- Anchors the spring rod of a robot's sprung wheel to the base plate.
- Datum: the wheel's axle. The plate's top face is level with it and begins 29 mm ahead of it.
- The wheel slides on a rail leaning back 25 degrees. The M5 rod runs parallel to the rail, 39 mm ahead of the axle measured square to it. An 8 mm spacer stands round the rod, its lower end on the line through the axle square to the rail.
- A 10 mm rubber foot sits on that same line, 52 mm from the axle, and ends the downward travel.
- Two M5 screws come up through the plate, 52 and 63 mm ahead of the axle.
- Pull on the rod: up to 130 N, with the wheel on its upper stop.
- The wheel carrier above is 18 mm thick.
- 400 a year, indoors.

Rod, spacer and rubber foot all want one plane, square to the rail and passing through the axle. So the part is a short piece of 18 × 40 flat bar with a single 25 degree bevel: 13.5 high at the back, 32 at the front. Sawing gives the whole form, and a jig places the threads. Aluminium 6061 is ample for 130 N.

The rod's M5 thread is square to the slope and comes out underneath 43 mm ahead of the axle. The two fixing threads lie further forward, at 52 and 63, so the holes never meet; each is 13 deep.

That puts the pull behind both screws, and it tries to tip the seat over its front edge. The nearer screw then sees about 160 N, which is little for an M5.

CAD program (CadQuery, mm):

```python
"""Spring seat. The origin is the middle of its underside, 49 mm ahead of the wheel's axle and level with it; -Y points ahead, Z up."""

import math

import cadquery as cq

WHEEL_D = 150

PLATE_T = 5
CHASSIS_Z = 70
CHASSIS_TOP = CHASSIS_Z + PLATE_T
AXLE_Z = WHEEL_D / 2
CARRIER_BAY = (97, 29)
RAKE = 25
CARRIER_T = 18
ROD_ALONG = 39
SEAT_L, SEAT_SCREWS, SEAT_TAP = 40, [(0, -3), (0, -14)], 13  # the rod stands on a seat, whose slope runs through the axle; M5
SEAT_Y = -CARRIER_BAY[1] - SEAT_L / 2
SEAT_FACE = cq.Location((0, -SEAT_Y, AXLE_Z - CHASSIS_TOP), (-RAKE, 0, 0)) * cq.Location((0, -ROD_ALONG, 0))  # at the rod


def tapped_hole(m, core, depth):
    """A blind thread under z = 0, drilled three millimetres deeper."""
    return (
        cq.Workplane("XZ")
        .polyline([(0, 0), (m / 2, 0), (m / 2, -depth), (core / 2, -depth), (core / 2, -depth - 3), (0, -depth - 3 - 0.3 * core)])
        .close()
        .revolve(360, (0, 0, 0), (0, 1, 0))
    )


def slope_z(y):
    """Height of the sloping face at y."""
    return AXLE_Z - CHASSIS_TOP + (-SEAT_Y - y) * math.tan(math.radians(RAKE))


thread = tapped_hole(5, 4.2, SEAT_TAP).rotate((0, 0, 0), (1, 0, 0), 180)
rod_hole = cq.Workplane(cq.Plane(SEAT_FACE)).circle(5 / 2).extrude(SEAT_L, both=True)  # M5

seat = (
    cq.Workplane("YZ")
    .polyline([(-SEAT_L / 2, 0), (SEAT_L / 2, 0), (SEAT_L / 2, slope_z(SEAT_L / 2)), (-SEAT_L / 2, slope_z(-SEAT_L / 2))])
    .close()
    .extrude(CARRIER_T / 2, both=True)
    .cut(rod_hole)
)
for x, y in SEAT_SCREWS:
    seat = seat.cut(thread.translate((x, y, 0)))

result = seat
```
